A toy car's windscreen folds back over its roof on this link. Datum: the rear hinge axis; forward and up are positive.

- The rear hinge lies between fixed lugs 27.2 mm apart. The front hinge, 45.1 mm forward and 13.7 up, lies between windscreen ears equally far apart.
- Each has a 2.5 mm steel pin, which must turn freely in the link.
- At each end of each hinge a rubber ring, 4.5 mm bore and 1 mm cord, is held squeezed to 0.8 mm for friction, and must stay on the link during assembly.
- The roof lies 7.4 mm up, from 17 to 38 mm forward. Buttons on it start 14.6 mm from the centre plane.
- After 170° the link rests on a barrel of 4.7 mm radius, 43.5 mm behind and 12.9 below the datum.
- A child leans on it with 50 N; the windscreen supports its front end.
- 100,000 a year.

The lean decides the section. A panel 2.4 mm thick and 26.8 mm wide joins the two knuckles, and a rib under it stands on the roof 21.5 mm ahead of the rear axis. Midway between rib and front hinge, 50 N × 23.6 mm / 4 bends the panel to about 11.5 MPa, which suits ABS.

The width leaves 0.2 mm of play at each lug and keeps 1.2 mm from the buttons. Each knuckle's end has a spigot, 4.7 mm across and 0.6 mm long. A 4.5 mm ring stretches over it and stays on, and spigot length plus play make the 0.8 mm gap.

The front knuckle's radius is 3.3 mm, so it meets the barrel after 170°. The part is injection moulded. Slides from both sides form the 2.7 mm bores and meet in the middle, which keeps the drafted pins short.

The part in OpenSCAD (millimetres):

```openscad
// Roof link.
//
// The car's nose points to -y, and the rear hinge axis, the brief's datum, lies at y = 111.5, z = 70.

$fn = 96;
eps = 0.01;

RIB = 1.4;
DRAFT = 1.0;
LINK_PIN_D = 2.5;
RUNNING_FIT = 0.2;
LEAD_IN = 0.3;  // chamfer at the mouth of a bore
SLIM_RING_W = 1;
RING_SPIGOT = [4.7, 0.6];  // diameter, height; a slim ring is stretched over it, and so stays in place while its hinge is put together
LINK_AXIS = [111.5, 70];  // axes and side views are (y, z)
CANOPY_AXIS = [66.4, 83.7];
ROOF_Z = 77.4;
LINK_X = 13.4;

LINK_LINE = [[CANOPY_AXIS[0] + 1, 82.1], [94.5, 81], [110.5, 72]];
LINK_KNUCKLE_R = 4.4;
FRONT_KNUCKLE_R = 3.3;

function normal(a, b) = let (way = (b - a) / norm(b - a)) [-way[1], way[0]];

// A line of corners moved sideways, with mitred joints.
function beside(line, by) =
    let (last = len(line) - 1)
    [for (k = [0:last])
        let (m = normal(line[max(k - 1, 0)], line[max(k, 1)]),
             n = normal(line[min(k, last - 1)], line[min(k + 1, last)]))
        line[k] + (m + n) * (by / (1 + m * n))];

// The outline of a band along a line of corners.
module strip(line, width) {
    left = beside(line, width / 2);
    right = beside(line, -width / 2);
    polygon(concat(left, [for (k = [len(right) - 1:-1:0]) right[k]]));
}

// A block drawn down from z = 0, narrowing by the draft.
module drafted_rib(size, height, draft) {
    loss = 2 * height * tan(draft);
    mirror([0, 0, 1])
        linear_extrude(height, scale = [1 - loss / size[0], 1 - loss / size[1]])
            square(size, center = true);
}

module side_view() {
    strip(LINK_LINE, 2.4);
    translate(LINK_AXIS) {
        circle(LINK_KNUCKLE_R);
        translate([-LINK_KNUCKLE_R, 0]) square([LINK_KNUCKLE_R, 3.2]);
    }
    translate(CANOPY_AXIS) circle(FRONT_KNUCKLE_R);
}

// A bore, and round each end the groove that leaves a spigot for a friction ring.
module link_bore(axis) {
    bore = (LINK_PIN_D + RUNNING_FIT) / 2;
    spigot = RING_SPIGOT[0] / 2;
    floor_x = LINK_X - RING_SPIGOT[1];
    translate([0, axis[0], axis[1]])
        rotate([0, 90, 0])
            rotate_extrude()
                for (side = [0, 1])
                    mirror([0, side]) {
                        polygon([
                            [0, 0],
                            [bore, 0],
                            [bore + 0.12, LINK_X - LEAD_IN],
                            [bore + 0.12 + LEAD_IN, LINK_X],
                            [bore + 0.12 + LEAD_IN, LINK_X + eps],
                            [0, LINK_X + eps]
                        ]);
                        translate([spigot, floor_x])
                            square([SLIM_RING_W + 0.3, RING_SPIGOT[1] + eps]);
                    }
}

difference() {
    union() {
        rotate([90, 0, 90])
            linear_extrude(2 * LINK_X, center = true)
                side_view();
        // a rib rests on the roof plate; a dimple lies over it
        translate([0, 90, 80.5]) drafted_rib([16, RIB], 80.5 - ROOF_Z, DRAFT);
    }
    translate([0, 90, 81.7]) cylinder(d = 3.2, h = 2);
    for (axis = [LINK_AXIS, CANOPY_AXIS]) link_bore(axis);
}
```
